- Job: carries one end of a humanoid's ankle roll axis on the foot. One stands ahead of the ankle and one behind.
- Datum: ankle centre, z up, y along the roll axis.
- Ankle cross: ends at y = 17.4 and needs 0.1 mm of end play against this part.
- Roll pin: 10 mm, in a closed needle cup 14 mm across and 10 long.
- Foot plate: top face at z = −38, with two holes for M5 screws from below at x = ±9.5, y = 23.5.
- Room: with the toes up, the shin passes close by. Stay within 18 mm of width from z = −13 to −19.
- Load: 1 kN upright when standing on one foot at full ankle torque, twice that on landing; 300 N sideways. The foot rolls 30° each way.
- Indoors, dusty.
- 400 a year.

The shin's path decides this shape. The lug is wide where it holds the cup and where it meets the foot, and drawn in to 17 mm between them.

The waist is 17 × 12 mm, so a 2 kN landing gives about 10 MPa. Clearance sets the waist, not strength. The eye has a radius of 13 mm, which leaves 6 mm of wall round the pressed cup. The thickness of 12 mm holds the whole 10 mm cup. The base spreads to about 34 mm, so both M5 threads have metal beside them and the lug stands firm against side loads.

It is 7075 aluminium, milled from solid in two set-ups and anodised. The outline is the same through the thickness, so one pass round it cuts the flanks. The bore has a lead-in at the outer face, where the cup is pressed in.

The model, in build123d:

```python
"""Ankle lug. One of the two that carry the roll pins; drawn as the rear one. With the toes up, the shin's fork passes its waist."""

import math
from build123d import *

HEIGHT = 1720
ANKLE_Z = 55
DRAFT = 1  # degrees, on the moulded covers; their pins have 0.6
LEAD_IN = 0.4  # chamfer at the mouth of a seat
PITCH = {2: 0.4, 2.5: 0.45, 3: 0.5, 4: 0.7, 5: 0.8, 6: 1, 8: 1.25}
CLEARANCE = {2: 2.4, 2.2: 2.6, 2.5: 2.9, 2.9: 3.4, 3: 3.4, 4: 4.5, 4.2: 4.8, 5: 5.5, 6: 6.6, 8: 9}
COUNTERBORE = {2: 4.4, 2.2: 4.6, 2.5: 5.1, 2.9: 6.2, 3: 6.2, 4: 7.8, 4.2: 8.6, 5: 9.4, 6: 11, 8: 14.5}
LENGTHS = (4, 5, 6, 8, 10, 12, 14, 16, 18, 20, 22, 25, 28, 30, 35, 40, 45, 50)
TAPPING_LENGTHS = (6.5, 9.5, 13, 16, 19, 22, 25, 32, 38)
X, Y, Z = Vector(1, 0, 0), Vector(0, 1, 0), Vector(0, 0, 1)
FAR = 400


def sin(angle):
    return math.sin(math.radians(angle))


def cos(angle):
    return math.cos(math.radians(angle))


def tan(angle):
    return math.tan(math.radians(angle))


def polar(r, angle):
    return r * cos(angle), r * sin(angle)


def both(points):
    """The right half of a symmetric outline, completed by its mirror image."""
    return [*points, *((-p[0], *p[1:]) for p in reversed(points) if p[0])]


def outline(corners):
    """A face in XY from corners (u, v) or (u, v, radius); a negative radius is a chamfer."""
    edges, ends = [], []
    for before, corner, after in zip([corners[-1], *corners], corners, [*corners[1:], corners[0]]):
        point = Vector(corner[:2])
        back, on = (Vector(before[:2]) - point).normalized(), (Vector(after[:2]) - point).normalized()
        radius, half = corner[2] if len(corner) > 2 else 0, back.get_angle(on) / 2
        run = radius * cos(half) / sin(half) if radius > 0 else -radius
        middle = point + (back + on).normalized() * (radius / sin(half) - radius) if radius > 0 else None
        ends.append((point + back * run, middle, point + on * run))
    for (start, middle, end), following in zip(ends, [*ends[1:], ends[0]]):
        if (end - start).length > 1e-6:
            edges.append(Edge.make_line(start, end) if middle is None else Edge.make_three_point_arc(start, middle, end))
        if (following[0] - end).length > 1e-6:
            edges.append(Edge.make_line(end, following[0]))
    return Face(Wire(edges))


def hull(*circles):
    """A face in XY like a belt laid anticlockwise round circles (u, v, radius); a negative radius is a hollow."""
    runs, edges = [], []
    for (u0, v0, r0), (u1, v1, r1) in zip(circles, [*circles[1:], circles[0]]):
        angle = math.degrees(math.atan2(v1 - v0, u1 - u0) - math.acos((r0 - r1) / math.hypot(u1 - u0, v1 - v0)))
        runs.append((Vector(u0, v0) + Vector(polar(r0, angle)), Vector(u1, v1) + Vector(polar(r1, angle))))
    for (start, end), following in zip(runs, [*runs[1:], runs[0]]):
        edges.append(Edge.make_line(start, end))
        if (following[0] - end).length > 1e-6:
            edges.append(Edge.make_tangent_arc(end, end - start, following[0]))
    return Face(Wire(edges))


def prism(face, axis, start, end):
    """A sketch drawn out along an axis. Its u and v are y and z for X, x and z for Y, x and y for Z."""
    plane = Plane.YZ if axis == X else Plane.XZ if axis == Y else Plane.XY
    return Solid.extrude(face.moved(Location(plane)).translate(axis * start), axis * (end - start))


def block(x0, x1, y0, y1, z0, z1):
    return Solid.make_box(x1 - x0, y1 - y0, z1 - z0, Plane((x0, y0, z0)))


def above(z):
    return block(-FAR, FAR, -FAR, FAR, z, HEIGHT + FAR)


def rod(at, way, d, start, end):
    """A cylinder on the line through a point, between two distances along it."""
    return Solid.make_cylinder(d / 2, end - start, Plane(Vector(at) + way * start, z_dir=way))


def taper(at, way, d, start, end, draft=0.6):
    """The same with draft: it grows from d at its start."""
    return Solid.make_cone(d / 2, d / 2 + (end - start) * tan(draft), end - start, Plane(Vector(at) + way * start, z_dir=way))


def turned(profile, at=(0, 0, 0), way=Z):
    """A solid of revolution from corners (radius, height) or (radius, height, fillet)."""
    return Solid.revolve(outline(profile).moved(Location(Plane.XZ)), 360, Axis.Z).moved(Location(Plane(at, z_dir=way)))


def bore(at, way, d, start, end):
    """A seat that is entered at its start, over a lead-in chamfer."""
    return turned([(0, start), (d / 2 + LEAD_IN, start), (d / 2, start + LEAD_IN), (d / 2, end), (0, end)], at, way)


def point_in(place, point):
    return (place * Pos(point)).position


def way_in(place, way):
    return point_in(place, way) - place.position


def join(*solids):
    add(list(solids), clean=False)


def cut(*solids):
    add(list(solids), mode=Mode.SUBTRACT, clean=False)


def keep(solid):
    add(solid, mode=Mode.INTERSECT, clean=False)


class Bolts:
    """A set of screws: points on the joint face, the way to their heads, the grip under the heads and the depth of the counterbores."""

    def __init__(self, points, way, size, grip, sink=0.0, kind="Cap screw", bite=1.5):
        self.points, self.way, self.size, self.grip, self.sink, self.kind, self.bite = [Vector(p) for p in points], way, size, grip, sink, kind, bite
        self.length = min(n for n in (TAPPING_LENGTHS if kind == "Tapping screw" else LENGTHS) if n >= grip + bite * size)

    def moved(self, place):
        return Bolts([point_in(place, p) for p in self.points], way_in(place, self.way), self.size, self.grip, self.sink, self.kind, self.bite)

    def rods(self, d, start, end):
        return [rod(p, self.way, d, start, end) for p in self.points]

    def clearance(self):
        if self.kind == "Countersunk screw":  # its grip runs to the top of its head
            r, top, rim = CLEARANCE[self.size] / 2, self.grip + self.sink, 1.12 * self.size + self.sink
            return [turned([(0, -0.5), (r, -0.5), (r, top - rim + r), (rim, top), (0, top)], p, self.way) for p in self.points]
        holes = self.rods(CLEARANCE[self.size], -0.5, self.grip + 0.5)
        return holes + self.rods(COUNTERBORE[self.size], self.grip, self.grip + self.sink) if self.sink else holes

    def tapped(self, depth=0.0):
        """The thread, and under it the tap drill's hole; in plastic, the pilot hole. With a depth, a thread right through."""
        if depth:
            return self.rods(self.size, -depth, 0.5)
        if self.kind == "Tapping screw":
            return self.rods(round(0.78 * self.size, 1), self.grip - self.length - 1, 0.5)
        thread = math.ceil(2 * (self.length - self.grip + 1.5 * PITCH[self.size])) / 2
        return self.rods(self.size, -thread, 0.5) + self.rods(self.size - PITCH[self.size], -thread - 2 * PITCH[self.size], 0)

    def threads(self):
        """The same holes as a bought part lists them."""
        depth = self.length - self.grip + 1.5 * PITCH[self.size]
        return [{"male": False, "d": self.size, "pitch": PITCH[self.size], "from": list(p), "to": list(p - self.way * depth)} for p in self.points]

    def bosses(self, start=0.0):
        """Pillars in a cover, under the screws' heads."""
        return self.rods(COUNTERBORE[self.size] + 3.2, start, 170)

    def pillars(self):
        """Pillars in a cover, for the screws' tips."""
        return self.rods(2.5 * self.size, -170, 0)

    def moulded_bosses(self):
        """With draft: a slim foot, and a tube round the well."""
        step, d = max(self.grip - 3, 0), COUNTERBORE[self.size] + 3.2
        return [taper(p, self.way, d, step, 170, DRAFT) for p in self.points] + [taper(p, self.way, 2 * self.size, 0, step + 1) for p in self.points if step]

    def wells(self):
        """Down a moulded boss, to the screws' heads."""
        return [taper(p, self.way, COUNTERBORE[self.size], self.grip, 170) for p in self.points]


SOLE_T, FOOT_PLATE_T = 4, 13
FOOT_TOP = SOLE_T + FOOT_PLATE_T - ANKLE_Z
LUG_T, LUG_Y = 12, 17.5
LUG_FLANK = [(-15, -13, -6.5), (-15, -19, -6.5), (-13, -29, 3), (-14, FOOT_TOP, 3)]  # x, z and radius, from the eye down; inside the shoe
PIVOT_D = 10
NEEDLE = (PIVOT_D + 0.02, 14, 10)  # BK1010, pressed to depth with a stepped mandrel; its closed end keeps dirt out and the pin in
LUG_BOLTS = Bolts([(x, y, FOOT_TOP) for x in (-9.5, 9.5) for y in (-LUG_Y - LUG_T / 2, LUG_Y + LUG_T / 2)], -Z, 5, 6, 8)


def both_sides(**angles):
    return {f"{side} {name.replace('_', ' ')}": angle for side in ("left", "right") for name, angle in angles.items()}


def grip(angle):
    return both_sides(index_finger=angle, middle_finger=angle, ring_finger=angle, little_finger=angle, thumb=min(angle, 0) / 6, thumb_swing=min(angle, 0))


with BuildPart() as part:
    join(prism(hull((0, 0, 13), *both(LUG_FLANK)), Y, LUG_Y, LUG_Y + LUG_T))
    keep(above(FOOT_TOP))
    cut(bore((0, LUG_Y + LUG_T, 0), -Y, NEEDLE[1], 0, LUG_T + 1), *LUG_BOLTS.tapped())

result = part.part
```
